The hand turns this piece to lock a coaxial plug onto a jack. Depths run back from the front end of the plug's body, with the sleeve at rest.

- Jack shell 9.60 to 9.70 mm; the standard asks a bore of 9.78 to 9.91 over it
- Two opposite studs, 2.0 mm thick, 11.0 across their tips, front flanks at 3.03 to 3.33. A quarter turn must draw the sleeve forward and then hold by itself; 0.3 N m at most
- Body flange 11.8 mm, from 9.65 to 10.4: stops the sleeve rearwards and guides it
- Gasket up to 10.4 mm across, from 8.15 to 9.65; must stay clear
- Springs and washer, 11.9 mm, from 10.4 to 12.6; 0.9 mm of travel, 10 N at rest
- Split retaining ring from 12.6 to 13.2: 12.8 mm free, closes to 12.1, goes in from the rear
- Axial pull 445 N
- At most 16 mm across; 500,000 a year

Slots, notches and a ribbed grip on every piece favour die-cast zinc at this volume. Ring, bore and groove are turned afterwards, and the sleeve is nickel plated. Slots, notches and ribs have 1° of draft.

The studs enter notches 2.5 mm wide and climb a 10.5° ramp. Its crest lies 3.75 deep, so the draw there is 0.4 to 0.7 mm, within the 0.9 of travel. A detent about 0.3 deep keeps some draw on every jack.

Inside, the bore is 9.85 mm. A 10.8 mm room clears the gasket and ends in the step that rests on the flange, and a 12.0 mm chamber guides the flange with 0.1 a side.

Zinc would crack if rolled over, so the rear lip is solid, 0.6 mm thick, behind a 12.7 mm groove. The studs press on the slots with 445 / (2 × 2.0 × 0.575) = 193 MPa, near zinc's yield of about 210, and bend the lands between them, so both need a pull test.

The model, in FreeCAD:

```python
"""Sleeve, finished. It is cast with stock on ring and bore, and without the groove.

z runs back from the sleeve's own front, which at rest lies 1.2 mm ahead of the body's front end:
a depth from the body's front end is z - 1.2.
"""

from math import radians, sin, tan

import FreeCAD as App
import Part
from FreeCAD import Vector

NOSE_R = 0.2
SLEEVE_L, RIM = 15, 0.15
DRAFT = 1  # on ribs, slots, notches and the waist's flanks
BORE_D = 9.85  # IEC 61169-8: 9.78 to 9.91, over the jack's shell
MOUTH_D, MOUTH_L = 11.7, 0.5
RING_D, RING_L = 13.6, 2.1
WAIST_D, WAIST_R = 11.2, 0.3
BAND_D, GRIP_AT = 13.9, 8.3
GRIP_D, RIBS_FROM, RIBS_TO = 14.5, 9.25, 13.4
RIBS, RIB_DEPTH, RIB_ANGLE = 60, 0.2, 110
RIB_CHAMFER = (GRIP_D - BAND_D) / 2
NOTCH_W, NOTCH_SPAN, NOTCH_L = 2.5, 12, 6.9  # IEC 61169-8: passes two studs of 2 mm, 11 across their tips
NOTCH_ANGLE = 30  # from x; the slots open along y
SLOT_FROM, SLOT_TO, SLOT_W, SLOT_R, SLOT_FLOOR = -8.5, 4, 2.8, 1.4, 2.6
RAMP_ANGLE, CREST_X, CREST_AT, CREST_R = 10.5, 1.6, 4.95, 0.3  # crest and detent lie within 0.08, from the step
DETENT_ANGLE, DETENT_R = 22, 1.3
SHOULDER_AT, GASKET_ROOM_D, CHAMBER_D = 9.1, 10.8, 12
GROOVE_D, GROOVE_W = 12.7, 0.7  # takes the split retaining ring
LIP_T, LIP_R = 0.6, 0.4  # the solid rim behind the groove
LIP_AT = SLEEVE_L - LIP_T
GASKET_AT = 9.35
GASKET_T = 1.5
STEP_AT = GASKET_AT + GASKET_T  # where the sleeve rests on the body's flange
SINK = 0.2

ORIGIN, AXIS = Vector(0, 0, 0), Vector(0, 0, 1)


def slope(degrees):
    return tan(radians(degrees))


def outline(*corners):
    """Draws a polygon as a wire in the XZ plane; a corner's third number is its radius."""
    points = [Vector(corner[0], 0, corner[1]) for corner in corners]
    bends = []
    for corner, point, last, following in zip(corners, points, points[-1:] + points[:-1], points[1:] + points[:1]):
        if len(corner) == 2:
            bends.append([point])
            continue
        radius = corner[2]
        back = (last - point).normalize()
        ahead = (following - point).normalize()
        half = back.getAngle(ahead) / 2
        reach = radius / tan(half)
        middle = point + (back + ahead).normalize() * (radius / sin(half) - radius)
        bends.append([point + back * reach, middle, point + ahead * reach])

    edges = []
    for bend, following in zip(bends, bends[1:] + bends[:1]):
        if len(bend) == 3:
            edges.append(Part.Arc(*bend).toShape())
        edges.append(Part.LineSegment(bend[-1], following[0]).toShape())
    return Part.Wire(edges)


def drafted(wire, travel):
    """Extrudes a closed wire square to its plane, narrowing by the draft."""
    end = wire.makeOffset2D(-travel.Length * slope(DRAFT)).translated(travel)
    return Part.makeLoft([wire, end], True, True)


def bayonet_slot():
    """A ramp that draws the sleeve onto the jack, a crest, and a detent for the stud."""
    start, end = (CREST_AT + (x - CREST_X) * slope(RAMP_ANGLE) for x in (SLOT_FROM, SLOT_TO))
    detent = CREST_AT - (SLOT_TO - CREST_X) * slope(DETENT_ANGLE)
    return outline((SLOT_FROM, start), (CREST_X, CREST_AT, CREST_R), (SLOT_TO, detent, DETENT_R),
                   (SLOT_TO, end + SLOT_W, SLOT_R), (SLOT_FROM, start + SLOT_W))


def slot_cores():
    """Two opposite slots, drafted outward."""
    out = WAIST_D / 2 + WAIST_R
    slot = drafted(bayonet_slot().translated(Vector(0, -out, 0)), Vector(0, out - SLOT_FLOOR, 0))
    return [slot, slot.rotated(ORIGIN, AXIS, 180)]


def notch_core():
    """Two opposite notches that let the studs in."""
    section = Part.makePlane(NOTCH_SPAN, NOTCH_W, Vector(-NOTCH_SPAN / 2, -NOTCH_W / 2, 0)).OuterWire
    return drafted(section, Vector(0, 0, NOTCH_L)).rotated(ORIGIN, AXIS, NOTCH_ANGLE)


def sleeve_skin(stock=0):
    """The outside, from the front ring to the foot of the ribs."""
    ring, waist, band, lean = RING_D / 2 + stock, WAIST_D / 2, BAND_D / 2, slope(DRAFT)
    return [(ring - RIM, 0), (ring, RIM), (ring, RING_L - (ring - waist) * lean), (waist, RING_L, WAIST_R),
            (waist, GRIP_AT - (band - waist) * lean, WAIST_R), (band - RIM, GRIP_AT), (band, GRIP_AT + RIM),
            (band, RIBS_FROM - RIB_CHAMFER), (GRIP_D / 2, RIBS_FROM)]


def sleeve_bore(stock=0):
    """The bore, from the shoulder to the mouth; its stock is drafted."""
    return [(BORE_D / 2 - 2 * stock, SHOULDER_AT), (BORE_D / 2 - stock, MOUTH_L), (MOUTH_D / 2 - stock, 0)]


stock = 0

band, grip, chamber, room = BAND_D / 2, GRIP_D / 2, CHAMBER_D / 2, GASKET_ROOM_D / 2
lean = slope(DRAFT)
lip = chamber + (SLEEVE_L - SINK - STEP_AT) * lean
slots, notches = slot_cores(), notch_core()

profile = outline(
    *sleeve_skin(stock), (grip - (RIBS_TO - RIBS_FROM) * lean, RIBS_TO), (band, RIBS_TO + RIB_CHAMFER),
    (band, SLEEVE_L, LIP_R), (lip + SINK, SLEEVE_L), (lip, SLEEVE_L - SINK), (chamber, STEP_AT),
    (room, STEP_AT), (room - (STEP_AT - SHOULDER_AT) * lean, SHOULDER_AT, NOSE_R), *sleeve_bore(stock))
sleeve = Part.Face(profile).revolve(ORIGIN, AXIS, 360)

# groove for the split retaining ring
if not stock:
    sleeve = sleeve.cut(Part.makeCylinder(GROOVE_D / 2, GROOVE_W, Vector(0, 0, LIP_AT - GROOVE_W)))

# grooves between the ribs of the grip
foot, length = RIBS_FROM - RIB_CHAMFER, RIBS_TO - RIBS_FROM + 2 * RIB_CHAMFER
root, half = grip - RIB_DEPTH + RIB_CHAMFER * lean, RIB_CHAMFER * slope(RIB_ANGLE / 2)
triangle = Part.makePolygon([
    Vector(root, 0, foot), Vector(root + RIB_CHAMFER, -half, foot), Vector(root + RIB_CHAMFER, half, foot),
    Vector(root, 0, foot),
])
groove = Part.Face(triangle).extrude(Vector(-lean * length, 0, length))
grooves = [groove.rotated(ORIGIN, AXIS, i * 360 / RIBS) for i in range(RIBS)]

result = sleeve.cut(grooves).cut(slots).cut(notches).removeSplitter()
Part.show(result)
```
